- Lower half of a clamp that holds a drone's landing leg under its hub.
- Datum: the leg tube's axis, which runs level.
- Leg: a round tube, 22 mm outside, bent into a bow. Its two ends run parallel, 370 mm apart, each in two of these clamps.
- Upper half: a saddle 42 mm wide and 12 mm long along the tube. Its lower face is 0.5 mm above the axis, and it has M4 threads at 16.5 mm to each side.
- In a landing at three times the laden weight, the leg levers on its outer clamp and pulls down on the inner one's lower half with 0.8 kN.
- The tube must not turn or slide.
- Mud, spray and wash-down.
- At the inner clamps the spray tank lies about 20 mm below the heads of the cap's screws.
- 480 a year; a bent leg must be exchangeable in the field.

Grip matters as much as strength here, so the cap must close on the tube before it meets the saddle. Its upper face lies 0.5 mm below the axis, which leaves a 1 mm gap between the halves.

The cap is milled from 6061 as one constant section, 42 mm wide and 12 mm long like the saddle. Under the tube it follows a 29 mm circle, 3.5 mm thick. The ears at each side are 8.5 mm thick so that they don't bend under the screws, and a 2.2 mm fillet blends them into the curve.

Two 4.5 mm holes pass M4 screws. At 1.2 N m each pulls about 1.2 / (0.2 × 0.004) = 1.5 kN, so the pair holds 3 kN against the 0.8 kN of a hard landing. The leg's other end, clamped 370 mm away, stops the tube turning. Only friction stops it sliding, which a drop test must confirm. Taking out these two screws frees the tube at this clamp. At the inner clamps the tank must be lowered first, since 20 mm is too little for a key while a screw backs out.

CAD program (FreeCAD, mm):

```python
"""Leg cap. The tube's axis is the z axis, and y points up."""

import math
import FreeCAD as App
import Part
from FreeCAD import Vector

CLEAR = {3: 3.4, 4: 4.5, 5: 5.5, 6: 6.6}
PLATE_CORNER = 2.2
CLAMP_GAP = 0.5
LEG_D = 22
LEG_CLAMP_W, LEG_CLAMP_T, LEG_CLAMP_SCREW, LEG_CAP_D, LEG_CAP_EAR = 42, 12, 16.5, 29, 9  # saddle and cap


def plain_hole(shape, at, along, d, depth):
    return shape.cut(Part.makeCylinder(d / 2, depth, at, along))


def make_leg_cap():
    bottom = Vector(0, 0, -LEG_CLAMP_T / 2)
    cap = Part.makeCylinder(LEG_CAP_D / 2, LEG_CLAMP_T, bottom)
    cap = cap.fuse(Part.makeBox(LEG_CLAMP_W, 2 * LEG_CAP_EAR, LEG_CLAMP_T,
                                Vector(-LEG_CLAMP_W / 2, -LEG_CAP_EAR, -LEG_CLAMP_T / 2)))
    cap = cap.cut(Part.makeBox(LEG_CLAMP_W, LEG_CAP_D, LEG_CLAMP_T,
                               Vector(-LEG_CLAMP_W / 2, -CLAMP_GAP, -LEG_CLAMP_T / 2)))
    cap = cap.removeSplitter()

    # the inner corners, where the ears meet the round
    corner_x = math.sqrt((LEG_CAP_D / 2) ** 2 - LEG_CAP_EAR ** 2)
    corners = [e for e in cap.Edges
               if abs(abs(e.CenterOfMass.x) - corner_x) < 0.01
               and abs(e.CenterOfMass.y + LEG_CAP_EAR) < 0.01]
    cap = cap.makeFillet(PLATE_CORNER, corners)

    cap = cap.cut(Part.makeCylinder(LEG_D / 2, LEG_CLAMP_T, bottom))
    for s in (-1, 1):
        cap = plain_hole(cap, Vector(s * LEG_CLAMP_SCREW, 0, 0), Vector(0, -1, 0), CLEAR[4], LEG_CAP_D)
    return cap


result = make_leg_cap()
Part.show(result)
```
